When a round robot touches a maze wall, this block passes the push to a spring contact. Radii are from the robot's centre, heights from the floor. The spring is a strip 3 mm wide, its outer face at radius 61.6 and reaching up to height 19.8, with a 1.4 mm hole at height 9.8; only its lowest few millimetres may be held, as the rest must flex. The contact closes after 0.5 mm. After 1 mm the block must stop on a board's rim, radius 60, height 21 to 22.6, even against a wall a few degrees askew. A rail below has a slot for it: mouth 5.9 mm wide between radii 58.5 and 59.7, cavity 7.9 wide behind, back to 55.6, floor at 6.5; the board's underside closes it above, at 21. The slot must keep the block from being pulled out or lifted. Equal blocks follow every 9°, and all stay inside radius 75. The push reaches 10 N; 550 a year, indoors.

Hooks, a stud and an undercut in a block this small suit sintered nylon powder: no tool is needed for 550 a year, and PA12 takes knocks.

The block is 9 × 17 × 5 mm, which leaves 0.65 mm between neighbours at their back corners. Its back is a shallow ridge with 4° flanks. On a skewed wall it swivels on the board's rim instead of jamming on one corner.

Two cheeks, 0.9 mm thick, pass either side of the spring into the slot. They end in hooks 7.4 mm across, wider than the 5.9 mm mouth. The block has 0.3 mm of play outward, up and down, and 0.25 mm to each side, which sintered faces need to move freely.

The spring is glued to a seat on the lowest 6 mm, located by a 1.3 mm stud. Above the seat the groove is 0.8 mm deeper, so the strip can flex. The outer edges have 1.4 mm rounds.

The part in build123d (millimetres):

```python
"""Bumper block. The origin is at radius 61 and height 6, in the middle of its width; x points outward, z up."""

import math
from build123d import *

BASE_Z = 21
PLAY = 0.1
LEAD_IN = 0.3
BUMPER_R, BLOCK_BACK, BLOCK_Z, BLOCK_H, BLOCK_ROUND = 66, 61, 6, 17, 1.4
BLOCK_W = 9
BLOCK_SEAT, BLOCK_POCKET = 6, 0.8  # height of the glued seat, and room behind the leaf above it
STUD_Z = 9.8
STUD_D = 1.3
STUD_L = 0.8
KEEPER_PLAY, CHEEK_GAP, CHEEK_T, HOOK_R, HOOK_T, HOOK_W = 0.3, 3.5, 0.9, 57.2, 1, 7.4
RIDGE_ANGLE = 4
RAIL_Z = 4
RAIL_T = 2.5
LEAF_R = 56.7
LEAF_SPAN = 4.9
LEAF_LIP_DROP = 1.2
HIGH = (Align.CENTER, Align.CENTER, Align.MAX)


def toward(length, angle):
    return Vector(length * math.cos(math.radians(angle)), length * math.sin(math.radians(angle)))


def round_edges(shape, d):
    return [edge for edge in shape.edges().filter_by(GeomType.CIRCLE) if abs(edge.radius - d / 2) < 1e-3 and edge.is_closed]


CHEEK_W = CHEEK_GAP + 2 * CHEEK_T
SLOT_FLOOR = RAIL_Z + RAIL_T
width = BLOCK_W

groove, corner = LEAF_R + LEAF_SPAN - BLOCK_BACK, (Align.MIN, Align.CENTER, Align.MIN)
reach, cheek_z = BLOCK_BACK - HOOK_R, SLOT_FLOOR + KEEPER_PLAY - BLOCK_Z
flank = toward(width, 90 - RIDGE_ANGLE)
with BuildPart() as block:
    Box(BUMPER_R - BLOCK_BACK, width, BLOCK_H, align=corner)
    fillet(block.edges().filter_by(lambda edge: edge.center().X > PLAY), BLOCK_ROUND)
    with BuildSketch():
        Polygon((0, 0), (flank.X, flank.Y), (-reach, 0), (flank.X, -flank.Y), align=None)
    extrude(amount=BLOCK_H, mode=Mode.SUBTRACT)
    with BuildSketch(Plane.XY.offset(cheek_z)):
        with Locations((-reach, 0)):
            Rectangle(reach + groove, CHEEK_W, align=corner[:2])
            Rectangle(HOOK_T, HOOK_W, align=corner[:2])
            Rectangle(reach + groove, CHEEK_GAP, align=corner[:2], mode=Mode.SUBTRACT)
    extrude(amount=BASE_Z - SLOT_FLOOR - 2 * KEEPER_PLAY)
    chamfer([edge for edge in block.edges() if abs(edge.center().Z - cheek_z) < 1e-3 and edge.center().X < -PLAY
             and (abs(edge.center().Y) > CHEEK_W / 2 - PLAY)], LEAD_IN)
    Box(groove, CHEEK_GAP, BLOCK_SEAT, align=corner, mode=Mode.SUBTRACT)
    with Locations((0, 0, BLOCK_SEAT)):
        Box(groove + BLOCK_POCKET, CHEEK_GAP, BASE_Z - LEAF_LIP_DROP / 2 - BLOCK_Z - BLOCK_SEAT, align=corner, mode=Mode.SUBTRACT)
    with Locations(Plane.YZ.offset(groove)), Locations((0, STUD_Z - BLOCK_Z)):
        Cylinder(STUD_D / 2, STUD_L, align=HIGH)
    chamfer(ShapeList(round_edges(block, STUD_D)).sort_by(Axis.X)[0], LEAD_IN)

result = block.part
```
